This is the spiny shin of a cockroach dummy's right hind leg, handled by students, so its spines must not prick. From the upright knee axis, at the lap face under the thigh, the ankle axis lies 9.0 mm out and its lap face 0.43 mm lower.

At the knee the shin turns on a 1.7 mm sleeve, 1.96 long, shared with a 0.6 mm rubber ring squeezed by 0.14 mm. It moves between 50 and 132 degrees to the thigh. The thigh has a slanted wall 1.0 mm from the shin's centreline for the closed end and a flat 1.65 mm from the axis for the open end. At the ankle, a foot with a tongue 1.2 mm thick and a 1.15 mm eye radius hangs on a 0.8 × 3 mm thread-forming screw, 1.58 mm of it in a sleeve. A 2 N push can come at the foot, 16 mm from the knee. Yearly need: 20.

The slanted wall limits the shin's neck to 2.0 mm wide, and sleeve less ring makes it 1.5 mm thick. That is the section to check. At the edge of the eye the push has a lever of about 15 mm: 2 × 15 / (2.0 × 1.5² / 6) = 40 MPa. PA12 carries 48, so sintered nylon does it, though only 1.2 times over, with the ring's seat milled to thickness.

The closed end needs no heel, because the neck itself meets the wall. One heel on the eye stops the shin at 132 degrees.

Past the neck the shin is 2.2 mm wide and ends in an ankle boss 1.45 mm high, which takes the 1.42 mm of screw beyond its sleeve. Below the boss it is cut away for the foot's tongue.

Six staggered rows carry 26 spines, leaning toward the foot. They taper from 0.7 to 0.35 mm and end blunt, which spares fingers. None stands on the flat neck, where it would catch the thigh.

The part in CadQuery (millimetres):

```python
"""Right hind tibia."""

import math
import cadquery as cq


class Hinge:
    def __init__(self, head, pilot, sleeve, ring, tongue, boss, eye, floor, neck):  # ring: the O-ring's cord; eye: a radius, the boss's too; neck: half its width
        self.head, self.pilot, self.sleeve, self.ring = head, pilot, sleeve, ring
        self.tongue, self.boss, self.eye, self.floor, self.neck = tongue, boss, eye, floor, neck


KNEE = Hinge(head=(2.8, 0.3), pilot=0.8, sleeve=1.7, ring=0.6, tongue=1.5, boss=1.6, eye=1.5, floor=1.65, neck=1.0)
ANKLE = Hinge(head=(2.0, 0.25), pilot=0.65, sleeve=1.2, ring=0.5, tongue=1.2, boss=1.45, eye=1.15, floor=1.3, neck=0.7)
RING_SQUEEZE = 0.23
LAP_PLAY = 0.02  # the tongue is drawn so far off the boss that its ring presses it on
RUNNING_PLAY = 0.05
LEAD_IN = 0.1  # the countersink by which the sleeve enters the eye, and the screw the boss
HEEL = (0.3, 0.8)  # from and to where a tongue's stop meets the rebate's floor, sideways from the screw, as shares of the eye
HEAD_CLEAR = 0.15
TIBIA, WIDTH, SPINES = 9.0, 2.2, 5
KNEE_LEAST, KNEE_GREATEST = 50, 132
SPINE_D, SPINE_LENGTH, SPINE_LEAN, SPINE_PITCH, SPINE_SET_BACK, SPINE_ROOT = (0.7, 0.35), 2.0, 50, 1.15, 1.8, 0.55  # spines and claws are blunt
SPINE_ROWS = [(0, 0, 1), (180, 0, 1), (55, 0.35, 0.8), (125, 0.35, 0.8), (225, -0.55, 0.9), (315, -0.55, 0.9)]  # angle round the shin, stagger, size
SHIN_AXIS = (-0.5, 0.2)  # height of the spines' roots over the lap face of the knee, and of the ankle


def polar(length, angle):
    return cq.Vector(length * math.cos(math.radians(angle)), length * math.sin(math.radians(angle)), 0)


def taper(start, end, diameters):
    """A cone from start to end."""
    way = end - start
    return cq.Workplane(obj=cq.Solid.makeCone(diameters[0] / 2, diameters[1] / 2, way.Length, start, way))


def tongue(hinge, length, stops):
    """An eye on a flat neck. Each of the stops, (turn, 1 for the greatest or -1 for the least), is a heel that meets the rebate's floor."""
    top = cq.Workplane("XY", origin=(0, 0, -LAP_PLAY))
    blade = top.circle(hinge.eye).extrude(-hinge.tongue)
    blade = blade.union(
        cq.Workplane("XY", origin=(length / 2, 0, -LAP_PLAY)).rect(length, 2 * hinge.neck).extrude(-hinge.tongue))
    for turn, way in stops:
        heel = [(0, 0), (-0.9 * hinge.eye, 0), *((-hinge.floor, way * aside * hinge.eye) for aside in HEEL), (0, way * 0.95 * hinge.eye)]
        blade = blade.union(
            cq.Workplane("XY", origin=(0, 0, -LAP_PLAY))
            .polyline(heel)
            .close()
            .extrude(-hinge.tongue)
            .rotate((0, 0, 0), (0, 0, 1), -turn)
        )
    return blade


def neck_length(hinge, least):
    """How far a tongue runs flat, to pass under the link before when the angle between them is the least."""
    way = polar(1, least)
    return max((hinge.eye + hinge.neck * way.x) / way.y, hinge.eye + 0.5) + 0.1


def grip(hinge):
    """From the boss to the screw's head: the sleeve's length."""
    return round(hinge.tongue + hinge.ring * (1 - RING_SQUEEZE), 2)


def lap_height(hinge):
    """Of an upright hinge's lap face over the floor."""
    return HEAD_CLEAR + hinge.head[1] + grip(hinge)


def knuckle(hinge):
    return cq.Workplane("XY").circle(hinge.eye).extrude(hinge.boss).faces(">Z").edges().fillet(0.4 * hinge.eye)


def rebate(hinge):
    """The room under a boss for the next link's tongue."""
    reach = 6
    return cq.Workplane("XY").box(reach, 2 * reach, reach, centered=(False, True, False)).translate((-hinge.floor, 0, -reach))


def led_in_hole(d, mouth, depth):
    """A hole up from its countersunk mouth at that height."""
    return (
        cq.Workplane("XZ")
        .polyline([(0, mouth - LEAD_IN), (d / 2 + 2 * LEAD_IN, mouth - LEAD_IN), (d / 2, mouth + LEAD_IN), (d / 2, mouth + depth), (0, mouth + depth)])
        .close()
        .revolve(360, (0, 0), (0, 1))
    )


def eye_hole(hinge):
    return led_in_hole(hinge.sleeve + RUNNING_PLAY, -LAP_PLAY - hinge.tongue, hinge.tongue + LAP_PLAY)


def pilot_hole(hinge):
    return led_in_hole(hinge.pilot, 0, hinge.boss + 0.5)


def limb_section(x, width, low, high, roundness):
    section = cq.Sketch().rect(width, high - low).vertices().fillet(roundness * min(width, high - low))
    return section.moved(cq.Location(cq.Vector(0, (low + high) / 2, x)))


# The middle of the tibia's lap face at the ankle, from its knee.
ankle = cq.Vector(TIBIA, 0, lap_height(ANKLE) - lap_height(KNEE))

neck, shoulder = neck_length(KNEE, KNEE_LEAST), TIBIA - ANKLE.floor - 0.1
rows = [(neck - 0.1, 2 * KNEE.neck - 0.1, 0.02 - KNEE.tongue, -0.06, 0.15), (neck + 0.2 * (shoulder - neck) + 0.2, WIDTH - 0.1, -KNEE.tongue - 0.1, 0.5, 0.35),
        (shoulder, WIDTH, ankle.z - 1.0, ankle.z + ANKLE.boss - 0.15, 0.3), (TIBIA, WIDTH - 0.2, ankle.z - 0.5, ankle.z + ANKLE.boss - 0.25, 0.3)]
link = cq.Workplane("YZ").placeSketch(*[limb_section(*row) for row in rows]).loft(ruled=True)
link = link.union(tongue(KNEE, neck + 0.6, [(180 - KNEE_GREATEST, -1)]))
link = link.union(knuckle(ANKLE).translate(ankle))
for around, stagger, size in SPINE_ROWS:
    out = cq.Vector(0, math.cos(math.radians(around)), math.sin(math.radians(around)))
    for k in range(SPINES):
        lean, x = polar(SPINE_LENGTH * size * (1 - 0.06 * k), SPINE_LEAN), TIBIA - SPINE_SET_BACK - (k - stagger) * SPINE_PITCH
        foot = cq.Vector(x, 0, SHIN_AXIS[0] + (ankle.z + SHIN_AXIS[1] - SHIN_AXIS[0]) * (x - neck) / (TIBIA - neck)) + out * SPINE_ROOT
        if x > neck:
            link = link.union(taper(foot, foot + cq.Vector(lean.x, 0, 0) + out * lean.y, SPINE_D))
link = link.cut(rebate(ANKLE).translate(ankle))
link = link.cut(pilot_hole(ANKLE).translate(ankle))
link = link.cut(eye_hole(KNEE))

result = link.mirror("XZ")
```
